Design the outer half of a drone arm's folding joint. Datum: arm axis at the joint face; x outboard, z up, mm.

- Inner half: face at x 0 above z −1.4, 22.2 across. Below, two lugs reach x 4.6 beside a slot 7.1 wide, whose floor is at x −4.2. A level 4 mm pin crosses at x 0, z −6.
- The arm folds from straight to 90° down; the slot's floor is the folded stop.
- A threaded lock sleeve, 27.5 outside, comes from inboard. Its flat end must press this piece outward at x 8.3, and its 24.28 bore must centre on it.
- Carbon arm tube, 18 outside, begins at x 10, is bonded, and is kept from turning by two 2 mm drive pins.
- Wires run in a 10 mm sleeve centred at z 3.5.

The motor lifts 30 N, 247 outboard. Dust and rain. 600 a year.

Thrust makes 7.4 N·m at the joint. With the pin low, it closes the faces at x 0, so the stop carries it in pressure. Even on a 10 mm lever the pin sees 740 N, or 27 MPa on a tongue 6.9 mm wide.

Most surfaces are round about the arm axis, so the piece is turned from 7075-T6 and then milled. Turning gives three fits in line: the tube socket, a 24.2 mm land that centres the sleeve with 0.08 mm of play, and a 27 mm collar for the sleeve to jam against.

Milling leaves the tongue in the middle and clears 1.7 mm beyond the lugs' reach. The inner corner of that relief has a 1.2 mm radius. The tongue's underside is flat, 4.2 mm below the pin, and lies on the slot's floor when the arm is folded.

The socket is 23 mm deep and 18.15 mm wide, which leaves room for adhesive. A 10 mm bore above the pin passes the wires.

The part in CadQuery (millimetres):

```python
"""Hinge tongue."""

import cadquery as cq

TUBE_D = 18
SOCKET_D, SOCKET_BORE, SOCKET_FLOOR = 20, TUBE_D + 0.15, 10
TONGUE_L = 33
KNUCKLE_D = 22.2
PIN_BORE = 4.03
PIN_Z = -6
TONGUE_W = 6.9
TONGUE_R = 4.2
NOSE_BACKSET = 0.2
RELIEF_DEPTH = 6.3
RELIEF_TOP = -0.2
RELIEF_R = 1.2
COLLAR_X = 8.3
COLLAR_D = 27
COLLAR_T = 1.5
LAND_D = 24.2
WAY_D = 10
WAY_Z = 3.5
RIVET_D = 2
TONGUE_RIVET_X = 29


def brick(xs, ys, zs):
    size = [b - a for a, b in (xs, ys, zs)]
    return cq.Workplane("XY", origin=(xs[0], ys[0], zs[0])).box(*size, centered=False)


NOSE_X = NOSE_BACKSET - TONGUE_R
TONGUE_PROFILE = [(SOCKET_D / 2 - 0.4, TONGUE_L), (SOCKET_D / 2, TONGUE_L - 0.4), (SOCKET_D / 2, COLLAR_X + COLLAR_T), (COLLAR_D / 2 - 0.4, COLLAR_X + COLLAR_T),
                  (COLLAR_D / 2, COLLAR_X + COLLAR_T - 0.4), (COLLAR_D / 2, COLLAR_X), (LAND_D / 2, COLLAR_X), (LAND_D / 2, RELIEF_DEPTH + 0.4), (LAND_D / 2 - 0.4, RELIEF_DEPTH),
                  (KNUCKLE_D / 2, RELIEF_DEPTH), (KNUCKLE_D / 2, NOSE_X)]


def socket_profile(mouth, way):
    """The bonded seat of a tube, with its lead-in."""
    return [(SOCKET_BORE / 2 + 0.3, mouth), (SOCKET_BORE / 2, mouth + way * 0.3), (SOCKET_BORE / 2, -way * SOCKET_FLOOR)]


def knuckle_corners(radius, x=0):
    """The two corners that a knuckle loses in order to swing."""
    block = brick((x - 8, x), (-12, 12), (PIN_Z + radius - 16, PIN_Z + radius))
    return block.cut(cq.Workplane("XZ", origin=(x, 0, PIN_Z)).circle(radius).extrude(13, both=True))


profile = [*socket_profile(TONGUE_L, -1)[::-1], *TONGUE_PROFILE, (0, NOSE_X), (0, SOCKET_FLOOR)]
relief = (
    cq.Workplane("YZ", origin=(NOSE_X, 0, 0))
    .moveTo(TONGUE_W / 2, -13)
    .lineTo(TONGUE_W / 2, RELIEF_TOP - RELIEF_R)
    .tangentArcPoint((TONGUE_W / 2 + RELIEF_R, RELIEF_TOP), relative=False)
    .lineTo(13, RELIEF_TOP)
    .lineTo(13, -13)
    .close()
    .extrude(RELIEF_DEPTH - NOSE_X)
)

result = (
    cq.Workplane("XZ")
    .polyline([(along, r) for r, along in profile])
    .close()
    .revolve(360, (0, 0), (1, 0))
    .cut(brick((NOSE_X, 0), (-13, 13), (PIN_Z + TONGUE_R, 13)))
    .cut(brick((NOSE_X, RELIEF_DEPTH), (-13, 13), (-13, PIN_Z - TONGUE_R)))  # the flat that stops the fold
    .cut(relief)
    .cut(relief.mirror("XZ"))
    .cut(cq.Workplane("XZ", origin=(TONGUE_RIVET_X, 0, 0)).circle(RIVET_D / 2).extrude(SOCKET_D / 2, both=True))
    .cut(knuckle_corners(TONGUE_R, NOSE_BACKSET))
    .cut(cq.Workplane("YZ", origin=(NOSE_X, 0, WAY_Z)).circle(WAY_D / 2).extrude(20))
    .cut(cq.Workplane("XZ", origin=(0, 0, PIN_Z)).circle(PIN_BORE / 2).extrude(12, both=True))
)
```
